Cartons ride on this part of a driven conveyor roller. A plastic drive head is pressed into one end and a plastic bearing housing into the other. Distances are from the drive-end face.

- Length 187 mm between the two plastic shoulders, which are 60 mm across; the running face should be level with them.
- Spigots: 56.7 mm across, reaching in 40 mm at the drive end and 17 mm at the far end. They should be about 0.2 mm tight.
- The drive spigot has eight keys, the first at 22.5° and then every 45°. Each is 4.8 mm wide at its root, with 2 mm round corners, rises to 28.95 mm radius and ends 10.2 mm in.
- The keys alone must pass 10 N m either way.
- Goods: 2,350 N, evenly spread.
- The outside stays unbroken, edges included.
- A small spring touches the bore 8.5 mm from the far end to carry off static.
- Indoor use; many lengths are ordered.

Stock welded steel tube, 60 x 2 mm, can be sawn to any ordered length. Bending is no problem: 2,350 N × 187 mm / 8 is 55 N m, about 11 MPa. The joints settle the wall.

Stock bore is too rough a fit for the spigots, so I skim a 56.5 mm seat at each end, 40 and 17 mm deep, with a small lead-in. That leaves 1.75 mm of wall. The keyways are milled from inside, 0.8 mm deep, about 5.3 mm wide at the bore and 11 mm long, with 0.1 mm of play round the keys. A little over 0.9 mm remains outside them, so the running face and its edge stay whole. With a 1.5 mm tube and the same skim, less than 0.5 mm would remain.

The keyways' corners are round, at 2.1 mm, to follow the keys. Zinc plating protects the steel and still conducts to the spring.

The model, in CadQuery:

```python
"""Tube."""

import cadquery as cq

LEAD_IN = 0.5
BREAK = 0.2
TUBE_D, TUBE_L = 60, 187
TUBE_WALL, TUBE_SEAT_D, TUBE_CHAMFER = 2, 56.5, 0.3
TUBE_BORE = TUBE_D - 2 * TUBE_WALL
PULLEY_SPIGOT_L, IDLE_SPIGOT_L = 40, 17
KEYS = 8
KEYWAY_W, KEYWAY_L, KEYWAY_DEPTH, KEYWAY_R = 6, 11, 0.8, 2.1
KEYWAY_CENTRE, FIRST_KEY = TUBE_SEAT_D / 2 + KEYWAY_DEPTH - KEYWAY_R, 180 / KEYS


def tube_seat(length):
    """A plain bored seat in the tube, with its lead-in"""
    return (
        cq.Workplane("XZ")
        .polyline([
            (0, 0),
            (TUBE_SEAT_D / 2 + TUBE_CHAMFER, 0),
            (TUBE_SEAT_D / 2, LEAD_IN),
            (TUBE_SEAT_D / 2, length),
            (TUBE_BORE / 2, length + LEAD_IN),
            (0, length + LEAD_IN),
        ])
        .close()
        .revolve(360, (0, 0, 0), (0, 1, 0))
    )


keyways = (
    cq.Workplane("XY")
    .polarArray(KEYWAY_CENTRE, FIRST_KEY, 360, KEYS)
    .slot2D(KEYWAY_W, 2 * KEYWAY_R, 90)
    .extrude(KEYWAY_L)
)

tube = (
    cq.Workplane("XY")
    .circle(TUBE_D / 2)
    .extrude(TUBE_L)
    .edges("%CIRCLE")
    .chamfer(BREAK)
    .faces(">Z")
    .workplane()
    .hole(TUBE_BORE)
    .cut(tube_seat(PULLEY_SPIGOT_L))
    .cut(tube_seat(IDLE_SPIGOT_L).rotate((0, 0, 0), (1, 0, 0), 180).translate((0, 0, TUBE_L)))
    .cut(keyways)
)

result = tube
```
